In a 225 A panelboard, three bars lie one behind another and the main breaker's three jaws side by side. Design the conductor that links an outer jaw to its bar: the left jaw to the rear bar, the right jaw to the front bar.

Millimetres; x and y from the joint bolt's axis, y toward the breaker, z from the mounting pan.
- The strap lies on the bar's front face, at z 28 (rear) or z 91 (front), under a copper ring 50 across. A 22 insulating spigot passes through. Clamping force is 6.3 kN.
- Jaws: at x ±50.8, for a blade 25 x 5 centred on z 62, from y 58 to 78.
- Middle phase: a bar 64 wide at z 53.5 to 59.5, ending at y 25 with corners cropped by 13, and a 25 wide blade at x 0.
- Between the phases: insulating discs 96 across, centred on the bolt's axis, at z 48 to 51 and 79.5 to 82.5.
- Phases stay 25.4 apart in air.
- Short circuit: 63 kA peak.
- 4,000 a year.

On the rear bar the strap's middle plane is at 30.5 mm, and on the front bar at 93.5. The jaws lie at 62, exactly 31.5 mm from each. One strap with a 31.5 mm step therefore serves both, turned over for the front bar.

It is 5 mm copper, laser cut, folded and tinned. At 25 mm wide it carries 225 / 125 = 1.8 A/mm² and leaves 25.8 mm to the middle blade. The 50 mm round pad with its 23 mm hole matches the ring and spreads 6.3 kN to 4 MPa.

The step rises 44 mm from the bolt's axis. There it passes the middle bar's cropped corner at 27 mm, and its bend ends 4 mm before the jaws begin. At the joint the rear strap lies only 20.5 mm under the middle bar, but the insulating disc between them makes the way through air about 31 mm.

In a short circuit the next phase pushes with 2e-7 x 63,000² / 0.0508 = 15.6 kN a metre. Over the 58 mm to the breaker, held at the joint alone, that bends the strap's width with about 50 MPa. The step adds some twist, so this is to be tested.

The model, in FreeCAD:

```python
"""Offset strap. Serves the rear bar; turned over, the front one.

Here z counts from the middle plane of the pad, which on the rear bar lies 30.5 from the mounting pan.
"""

import math

import FreeCAD as App
import Part
from FreeCAD import Vector

BAR_PITCH = 31.5
BAR_HOLE = 23
JOINT_BOSS = 50
STRAP_W, STRAP_T, STRAP_RISER, STRAP_L, STRAP_CORNER = 25, 5, 44, 78, 12
PHASE = 50.8


def edges_at(shape, points):
    """The edges centred on the given points."""
    return [e for e in shape.Edges
            if any(e.CenterOfMass.distanceToPoint(p) < 1e-4 for p in points)]


def folded(points, t):
    """Folded sheet, STRAP_W wide: one face runs through the points, the metal lies to their left."""
    (y0, z0), (y1, z1), (y2, z2), (y3, z3) = points
    path = [Vector(-PHASE, y, z) for y, z in points]
    other = [
        Vector(-PHASE, y0, z0 + t),
        Vector(-PHASE, y1 - t, z1 + t),
        Vector(-PHASE, y2 - t, z2 + t),
        Vector(-PHASE, y3, z3 + t),
    ]
    outline = Part.makePolygon(path + other[::-1] + path[:1])
    outline.translate(Vector(-STRAP_W / 2, 0, 0))
    sheet = Part.Face(outline).extrude(Vector(STRAP_W, 0, 0))
    inner, outer = [other[1], path[2]], [path[1], other[2]]
    sheet = sheet.makeFillet(t, edges_at(sheet, inner))
    return sheet.makeFillet(2 * t, edges_at(sheet, outer))


low, riser = -STRAP_T / 2, STRAP_RISER + STRAP_T
section = [(0, low), (riser, low), (riser, low + BAR_PITCH), (STRAP_L, low + BAR_PITCH)]

# Round boss with a straight arm out to the strap
end, side = -PHASE - STRAP_W / 2, STRAP_W / 2
neck = -math.sqrt((JOINT_BOSS / 2) ** 2 - side ** 2)
arm = Part.makePolygon([
    Vector(neck, side, low),
    Vector(end, side, low),
    Vector(end, -side, low),
    Vector(neck, -side, low),
])
boss = Part.Arc(
    Vector(neck, -side, low), Vector(JOINT_BOSS / 2, 0, low), Vector(neck, side, low)
).toShape()
pad = Part.Face(Part.Wire(arm.Edges + [boss])).extrude(Vector(0, 0, STRAP_T))
pad = pad.makeFillet(STRAP_CORNER, edges_at(pad, [Vector(end, -side, 0)]))
pad = pad.cut(Part.makeCylinder(BAR_HOLE / 2, STRAP_T, Vector(0, 0, low)))

strap = pad.fuse(folded(section, STRAP_T)).removeSplitter()

result = strap
Part.show(result)
```
